Mains power enters a laboratory chiller through this part, which covers a 152 x 75 mm opening in the rear panel; from the opening's centre, the panel has M5 nuts 43 mm to the left and 40 mm to the right, each 45.5 mm above and below. It holds a snap-in breaker (cut-out 45 x 22.4, bezel 50 x 26), a cord inlet (cut-out 32.5 x 25, flange 55 x 32, two M3 countersunk screws 44 apart) and a 44 x 32 rating label, all in mm. Users plug the cord in by hand and can touch the edges; the part must be earthed, and 2,000 a year are made.

A flat plate is enough, since both units bring their own flanges. It measures 164 x 103 mm, so it laps the opening by 6 mm at the sides and by 14 mm above and below, where the four 5.5 mm screw holes are.

Breaker and inlet sit one above the other, 47 mm left of centre, 18.5 mm up and 17 mm down. That leaves 6.5 mm between bezel and flange and an 11.8 mm web between the cut-outs. The label fits to the right of the inlet.

The inlet's screws need threads that 1.21 mm sheet cannot hold, so two 4.2 mm holes take M3 clinch nuts. The plate is cut from DC01 steel. It is small enough to tumble, which takes the sharpness off the edges and the 6 mm corners before powder coating. An earth tab is welded to the back.

The model, in build123d:

```python
"""Power plate, drawn in its place on the chiller.

Seen from outside, x runs to the right from the cabinet's middle and z up from the floor; the opening's centre is at
x = -91, z = 339. The plate's back lies at y = 0, and its outside faces -y.
"""

from build123d import *

T = 1.21
SCREW_HOLE = 5.5
CLINCH = {3: (4.2, 6.3, 1.5), 4: (5.4, 7.9, 2), 5: (6.4, 8.7, 2), 6: (8.7, 11, 4)}  # self-clinching nuts: hole, body, height
PLATE_X, PLATE_Z, PLATE_W, PLATE_H = -91, 339, 164, 103
BREAKER, BREAKER_CUT = (-138, -T, 357.5), (45, 22.4)
INLET, INLET_CUT, INLET_PITCH = (-138, -T, 322), (32.5, 25), 44
X = Vector(1, 0, 0)
Y = Vector(0, 1, 0)
CUT = Mode.SUBTRACT


def at(point, z, x=None):
    """A place whose z axis points along z."""
    return Location(Plane(origin=point, x_dir=x or (Y if abs(z.X) > 0.5 else X), z_dir=z))


PLATE_SCREWS = [at((x, 0, PLATE_Z + z), -Y) for x in (-134, -51) for z in (-45.5, 45.5)]
INLET_SCREWS = [at(INLET, -Y) * Pos(s * INLET_PITCH / 2, 0) for s in (-1, 1)]


def pad(width, length, z0, z1, r=0, centre=(0, 0), mode=Mode.ADD, plane=Plane.XY):
    with BuildSketch(plane.offset(z0)) as outline:
        with Locations(centre):
            RectangleRounded(width, length, r) if r else Rectangle(width, length)
    extrude(outline.sketch, z1 - z0, mode=mode)


def holes(places, d, reach=4):
    with Locations(*places):
        Cylinder(d / 2, 2 * reach, mode=CUT)


with BuildPart() as plate:
    pad(PLATE_W, PLATE_H, 0, T, 6, (PLATE_X, PLATE_Z), plane=Plane.XZ)
    for (x, _, z), size in ((BREAKER, BREAKER_CUT), (INLET, INLET_CUT)):
        pad(*size, 0, T, 0, (x, z), CUT, Plane.XZ)
    holes(PLATE_SCREWS, SCREW_HOLE)
    holes(INLET_SCREWS, CLINCH[3][0])

result = plate.part
```
